Join an air cylinder to the open rear of a gripper case. The joint with the case is zero, and the cylinder's axis is the centre.

The case ends in two upright plates, 130 mm high and 12 mm thick, with 30 mm between them. Each has M5 threads 46 mm above and below centre, 21 mm off the axis. The cylinder is 76 mm square, to ISO 15552: four M8 threads on a 56.5 mm square, and a 45 mm spigot 10 mm long round the rod. The rod works through you into the case.

It pushes with 1,870 N, which tries to pull cylinder and case apart. The gripper swings on a wrist, so keep it light. 40 a year in a hot, sprayed place.

The two bolt patterns overlap the same area, so the order of screwing shapes this plate. The M8 screws go in from the case side first. Their heads lie partly under the ends of the case plates, so they are sunk in 9 mm counterbores. The M5 screws then come from the cylinder side, 46 mm from centre, where their heads clear its 76 mm body by almost 4 mm.

Thickness is 15 mm: 6 mm stays under the M8 heads. Half the thrust, 935 N, acts over the 18 mm between the screw rows, or 16.6 N m. The weakest section is beside the 45 mm bore, where 31 mm of width is left: 16,600 / (31 x 15² / 6) makes about 14 MPa.

The outline is a cross, 76 mm wide in front of the cylinder and 54 mm wide above and below it, which trims weight. It is milled from 7075-T6 and anodised. A 45 mm bore through the middle centres the spigot and passes the rod.

The part in FreeCAD (millimetres):

```python
"""Case rear plate."""

import FreeCAD as App
import Part
from FreeCAD import Vector

CLEAR = {4: 4.5, 5: 5.5, 6: 6.6, 8: 9, 10: 11, 12: 13.5, 16: 17.5}
COUNTERBORE = {5: 10, 6: 11, 8: 15, 10: 18, 12: 20}
LEAD_IN = 0.5


def grid(us, vs):
    return [(u, v) for u in us for v in vs]


def corners(du, dv, u=0, v=0):
    """Four points, du by dv apart, about (u, v)."""
    return grid((u - du / 2, u + du / 2), (v - dv / 2, v + dv / 2))


def symmetric(half):
    """A whole outline from its upper half."""
    return [*half, *((p[0], -p[1], *p[2:]) for p in reversed(half))]


CASE_H = 130
CASE_PLATE = 12
CASE_GAP = 30
REAR_T = 15
CASE_HALF = CASE_GAP / 2 + CASE_PLATE
REAR_SCREWS = corners(CASE_GAP + CASE_PLATE, 92)
CYLINDER_SIDE = 76
CYLINDER_SPIGOT = 45
CYLINDER_HOLES = corners(56.5, 56.5)
X = Vector(1, 0, 0)


def prism(start, end, points):
    """A prism along x; a third number rounds that corner."""
    wire = Part.makePolygon([Vector(start, p[0], p[1]) for p in [*points, points[0]]])
    shape = Part.Face(wire).extrude(X * (end - start))
    for radius in sorted({p[2] for p in points if p[2:]}):
        places = [Vector((start + end) / 2, p[0], p[1]) for p in points if p[2:] == (radius,)]
        edges = [e for e in shape.Edges if any(e.CenterOfMass.distanceToPoint(p) < 1e-4 for p in places)]
        shape = shape.makeFillet(radius, edges)
    return shape


def holes(shape, start, end, d, points=((0, 0),)):
    low = min(start, end)
    return shape.cut([Part.makeCylinder(d / 2, abs(end - start), Vector(low, u, v), X) for u, v in points])


def lead_ins(shape, level, inward, d, points=((0, 0),)):
    """Chamfers the mouths of holes in the face at that level."""
    return shape.cut([
        Part.makeCone(d / 2 + LEAD_IN, d / 2 - LEAD_IN, 2 * LEAD_IN, Vector(level, u, v), inward)
        for u, v in points
    ])


def eyes(shape, start, end, d, points=((0, 0),)):
    """Through holes with a lead-in at each end."""
    shape = holes(shape, start, end, d, points)
    shape = lead_ins(shape, start, X, d, points)
    return lead_ins(shape, end, -X, d, points)


def counterbores(shape, start, seat, end, d, points):
    shape = holes(shape, start, end, CLEAR[d], points)
    return holes(shape, start, seat, COUNTERBORE[d], points)


wing = CYLINDER_SIDE / 2
part = prism(-REAR_T, 0, symmetric([(wing, wing + 3, 1), (CASE_HALF, wing + 3, 5), (CASE_HALF, CASE_H / 2), (-CASE_HALF, CASE_H / 2), (-CASE_HALF, wing + 3, 5), (-wing, wing + 3, 1)]))
part = eyes(part, -REAR_T, 0, CYLINDER_SPIGOT)
part = counterbores(part, 0, -9, -REAR_T, 8, CYLINDER_HOLES)
part = holes(part, -REAR_T, 0, CLEAR[5], REAR_SCREWS)

result = part
Part.show(result)
```
